This deck carries the power electronics in the body of an indoor robot, and holds the robot's four posts square. 30 a year. Datum: centre of its top face, x to the side, y to the rear.

- Posts: 20 mm square, centred at x ±123, y ±116. Their outer y faces have an M5 thread 19 below the datum, and a 3 mm pin centred 29.5 below it that sticks out 4.
- It comes down from above; the rear posts can stand 2 mm inward meanwhile.
- Power board, M3: x -80, 0 and 80 at y 27 and 97.
- Motor driver, M3: x ±40 at y -28 and -88.
- Converters, M4: x -160 at y ±44; x 160 at y ±29.
- Two cable guides, M3: (150, ±90) and (166, ±87).
- Load: about 1 kg of electronics.
- The outer shell's inside lies at x ±230.

The modules spread wider than the posts, so the deck is a channel between the posts with an arm out to each side. I cut and bend it from 3 mm aluminium sheet. The arms reach x ±213, which carries the converters and stays 17 clear of the shell. Between the posts the plate is 222 wide, 2 clear of each.

Front and rear edges bend down over the posts' outer faces. There each flange widens to 263 mm, so that an ear covers every post. The ears' lower edges lie 28 below the top face and rest on the pins, so the pins set the height and the M5 screws only clamp. The flanges also stiffen the sheet.

The M3 holes are tapped straight into the 3 mm sheet. For M4 that is too few turns, so those four holes are 5.4 mm seats for self-clinching nuts. Screw holes are made after bending, which keeps them true to the flanges.

The part in build123d (millimetres):

```python
"""Power deck."""

from math import cos, radians, tan
from build123d import *

FOOT_Z = 30
WING_WALL = 3
WING_OUT = 242
SIDE_LEAN = 1.4
DOOR_T = 3
POST = 20
POST_X = 123
POST_Y = 116
EAR_H = 18
DECK_T, TRAY_TOP, POWER_TOP, COMPUTER_TOP, DECK_SCREW_DROP = 3, 195, 398, 515, 19
LANE_X = 146
LANE_Y = 112
COMB_HOLES = ((4, -22), (20, -25))
STANDOFF, BOARD_T = 8, 1.6
POWER_BOARD = (170, 80)
DRIVER_BOARD = (90, 70)
BOARD_MARGIN = 5
POWER_HOLES = [(i * (POWER_BOARD[0] / 2 - BOARD_MARGIN), j * (POWER_BOARD[1] / 2 - BOARD_MARGIN)) for i in (-1, 0, 1) for j in (-1, 1)]
CLEAR = {2: 2.4, 3: 3.4, 4: 4.5, 5: 5.5, 6: 6.6, 8: 9}  # clearance holes
CLINCH_HOLE = 5.4
UP = (Align.CENTER, Align.CENTER, Align.MIN)
X, Y, Z = Vector(1, 0, 0), Vector(0, 1, 0), Vector(0, 0, 1)


def at(x, y, z, way=Z, across=None):
    """A place whose z axis points that way."""
    return Plane(origin=(x, y, z), x_dir=across, z_dir=way).location


def grid(place, width, height, z=0):
    return [place * Pos(i * width / 2, j * height / 2, z) for i in (-1, 1) for j in (-1, 1)]


def pair(place, width, z=0):
    return [place * Pos(i * width / 2, 0, z) for i in (-1, 1)]


def within(home, places):
    return [home.inverse() * place for place in places]


def slope(angle):
    return tan(radians(angle))


def wing_x(z, inset=0):
    return WING_OUT - (z - FOOT_Z) * slope(SIDE_LEAN) - inset / cos(radians(SIDE_LEAN))


def board_screws(place, size):
    return grid(place, size[0] - 2 * BOARD_MARGIN, size[1] - 2 * BOARD_MARGIN, BOARD_T)


POWER_DECK = Pos(0, 0, POWER_TOP)
DECK_TOPS = (TRAY_TOP, POWER_TOP, COMPUTER_TOP)
POWER = POWER_DECK * Pos(0, 62, STANDOFF)
DRIVER = POWER_DECK * Pos(0, -58, STANDOFF)
CONVERTER, SERVO_SUPPLY = POWER_DECK * Pos(-160, 0, 0) * Rot(0, 0, 90), POWER_DECK * Pos(160, 0, 0) * Rot(0, 0, 90)
CONVERTER_SIZE = (74, 74, 32, 88)
SERVO_SUPPLY_SIZE = (46, 32, 18, 58)
COMBS = [at(LANE_X, end * LANE_Y, top + DOOR_T / 2, end * Z, X) for top in DECK_TOPS[1:] for end in (-1, 1)]
DECK_SCREWS = [at(i * POST_X, j * (POST_Y + POST / 2 + DECK_T), top - DECK_SCREW_DROP, j * Y) for top in DECK_TOPS for j in (-1, 1) for i in (-1, 1)]
CONVERTER_SCREWS = pair(CONVERTER, CONVERTER_SIZE[3], 3) + pair(SERVO_SUPPLY, SERVO_SUPPLY_SIZE[3], 3)
LOWER_BOARD_SCREWS = [POWER * Pos(x, y, BOARD_T) for x, y in POWER_HOLES] + board_screws(DRIVER, DRIVER_BOARD)
COMB_SCREWS = [Pos((comb * Pos(x, y, 0)).position + Z * DOOR_T / 2) for comb in COMBS for x, y in COMB_HOLES]


def rod(places, d, top, bottom, mode=Mode.ADD):
    """A boss of diameter d along each place's z axis."""
    with Locations(*[place * Pos(0, 0, bottom) for place in places]):
        Cylinder(d / 2, top - bottom, align=UP, mode=mode)


def drill(places, d, top, bottom):
    rod(places, d, top, bottom, Mode.SUBTRACT)


def block(size, place=(0, 0, 0), align=UP, mode=Mode.ADD):
    with Locations(place):
        Box(*size, align=align, mode=mode)


def bend(start, width, t, angle=90):
    """Bends the sheet toward start's z, at a radius of one thickness. start lies on the outer face, x along the bend; the leg's plane is given back."""
    axis = Axis(start.origin + start.z_dir * 2 * t, start.x_dir)
    revolve(Face.make_rect(width, t, Plane(start.origin + start.z_dir * t / 2, start.x_dir, start.y_dir)), axis, angle)
    turn = Axis((0, 0, 0), start.x_dir)
    return Plane(axis.position - start.z_dir.rotate(turn, angle) * 2 * t, start.x_dir, start.z_dir.rotate(turn, angle))


def leg(start, width, length, t, corner=0):
    """A flat leg from the end of a bend; gives back the plane from which the sheet can bend the other way."""
    with BuildSketch(start) as outline:
        Rectangle(width, length, align=(Align.CENTER, Align.MIN))
        if corner:
            fillet(vertices().group_by(Axis.Y)[-1], corner)
    extrude(outline.sketch, amount=t, dir=start.z_dir)
    return Plane(start.origin + start.y_dir * length + start.z_dir * t, -start.x_dir, -start.z_dir)


def edge(origin, outward, fold):
    return Plane(origin, outward.cross(fold), fold)


def mirrored(half):
    return [*half, *[(-x, y) for x, y in half[::-1] if x]]


top = POWER_TOP
tabs = ()
holes = [(LOWER_BOARD_SCREWS + COMB_SCREWS[:4], 3), (CONVERTER_SCREWS, CLINCH_HOLE)]

t, home = DECK_T, Pos(0, 0, top)
half, end, waist = POST_X - POST / 2 - 2, POST_Y + POST / 2 - DECK_T, POST_Y - POST / 2 - 3
tip = round(wing_x(top) - 20)
with BuildPart() as plate:
    with BuildSketch():
        quarter = [(tip, 76), (150, waist), (half, waist), (half, end)]
        Polygon(*mirrored([*[(x, -y) for x, y in quarter[::-1]], *quarter]), align=None)
        fillet([v for v in vertices() if abs(v.Y) < end - 1], 4)
    extrude(amount=-t)
    for j in (-1, 1):
        flange = bend(edge((0, j * end, 0), j * Y, -Z), 2 * half, t)
        with BuildSketch(flange):
            Rectangle(2 * half, 6, align=(Align.CENTER, Align.MIN))
            with Locations((0, DECK_SCREW_DROP - 2 * t)):
                RectangleRounded(2 * POST_X + 17, EAR_H, 3)
        extrude(amount=t, dir=flange.z_dir)
    for y, width, way in tabs:
        root = wing_x(top + (t if way > 0 else -2 * t), WING_WALL + 2 * t)
        for i in (-1, 1):
            block((root - tip, width, t), (i * (root + tip) / 2, y, -t))
            leg(bend(edge((i * root, y, -t * (way > 0)), i * X, way * Z), width, t, 90 + way * SIDE_LEAN), width, 27, t, 4)
    drill(within(home, [screw for screw in DECK_SCREWS if abs(screw.position.Z - top) < 30]), CLEAR[5], 0, -t)
    for screws, d in holes:
        drill(within(home, screws), d, 0, -14)

result = plate.part
```
